A long shaft brings torque from a gear at a robot's elbow to a pinion in its wrist: 20 N m steady, 45 at peak, both ways, at up to 1,340 rpm.

Zero is the rear mouth of the gear's bore, which is 31.97 mm wide and ends at 36 mm. The pinion's bore is 32.06 mm, from 916 to 984 mm, and opens by 2.5 mm a side at its mouth. Both have 6 mm keyways, 2.8 mm deep. Gear and pinion have their own bearings.

A 20 mm shaft runs through the middle of ours at another speed. On it, between 0 and 1.3 mm, sits a snap ring 22.7 mm across. From 981 mm on it carries a hub 30 mm across, which reaches into the pinion's bore. Round ours is a tube of 40 mm bore, with a 32.6 mm ring in it from 754 to 777 mm.

The wrist is pushed on unseen and may be 4 mm off. 300 a year.

Another shaft runs inside, so this one is a tube: 32 mm outside and 22 inside, with 1 mm of air round the inner shaft. The peak torque gives 45,000 x 16 / 79,900 = 9 N/mm² of shear. Bending resonance I estimate near 5,000 rpm, far above 1,340.

It is 973 mm long, from 3 to 976 mm. The 3 mm keep it off the snap ring, which is wider than its bore. In front it ends 5 mm short of the inner shaft's hub.

Each end has a seat for a 6 x 6 x 28 mm key, 3.5 mm deep, which leaves 1.5 mm of wall. There the peak torque gives the most shear, 45,000 / (2 x 560 x 1.5) = 27 N/mm², which is still low for steel. At peak a key's flank carries about 2,800 N on 22 x 2.5 mm, or 51 N/mm². The rear end is pressed into its gear; the front slides in its pinion, so the shaft brings only torque.

Both ends are coned by 1.5 mm over 4 mm. With the pinion's 2.5 mm mouth that catches the 4 mm.

Hollow shafting isn't stocked in 32 x 22 mm, so the tube is ordered hardened and ground to size. It is then only sawn, coned and keyseated.

CAD program (FreeCAD, mm):

```python
"""J5 shaft, along z with its front end up. The brief's zero lies at z = 186."""

import FreeCAD as App
import Part
from FreeCAD import Vector

CONE_IN, CONE_L = 1.5, 4  # 20 degree lead-in of what passes a seal's lip or finds a bore unseen
KEY = 6
KEY_IN_SHAFT = 3.5
LONG_KEY = 28
SHAFT_D = 32
SHAFT_X = (189, 1162)
SHAFT_WALL = 5


def turned(profile):
    """Revolves a half section of (radius, height) corners."""
    points = [Vector(-r, 0, h) for r, h in profile]
    half = Part.Face(Part.makePolygon(points + points[:1]))
    return half.revolve(Vector(0, 0, 0), Vector(0, 0, 1), 360)


def keyseat(shaft_d, middle, length):
    x, r = shaft_d / 2 - KEY_IN_SHAFT, KEY / 2
    low, high = middle - length / 2, middle + length / 2
    a, b = Vector(x, -r, low + r), Vector(x, r, low + r)
    c, d = Vector(x, r, high - r), Vector(x, -r, high - r)
    rim = Part.Wire([
        Part.Arc(a, Vector(x, 0, low), b).toShape(),
        Part.LineSegment(b, c).toShape(),
        Part.Arc(c, Vector(x, 0, high), d).toShape(),
        Part.LineSegment(d, a).toShape(),
    ])
    return Part.Face(rim).extrude(Vector(shaft_d - x, 0, 0))


def coned_bar(d, start, end, bore=0):
    """Half section of a shaft with a lead-in cone at each end."""
    r = d / 2
    return [(bore / 2, start), (r - CONE_IN, start), (r, start + CONE_L), (r, end - CONE_L), (r - CONE_IN, end), (bore / 2, end)]


def shaft_keys():
    """Length and middle of a drive shaft's rear key, and of its front one."""
    start, end = SHAFT_X
    return (LONG_KEY, start + LONG_KEY / 2 + CONE_L + 1), (LONG_KEY, end - LONG_KEY / 2 - CONE_L - 3)


shaft = turned(coned_bar(SHAFT_D, *SHAFT_X, bore=SHAFT_D - 2 * SHAFT_WALL))
for length, middle in shaft_keys():
    shaft = shaft.cut(keyseat(SHAFT_D, middle, length))

result = shaft
Part.show(result)
```
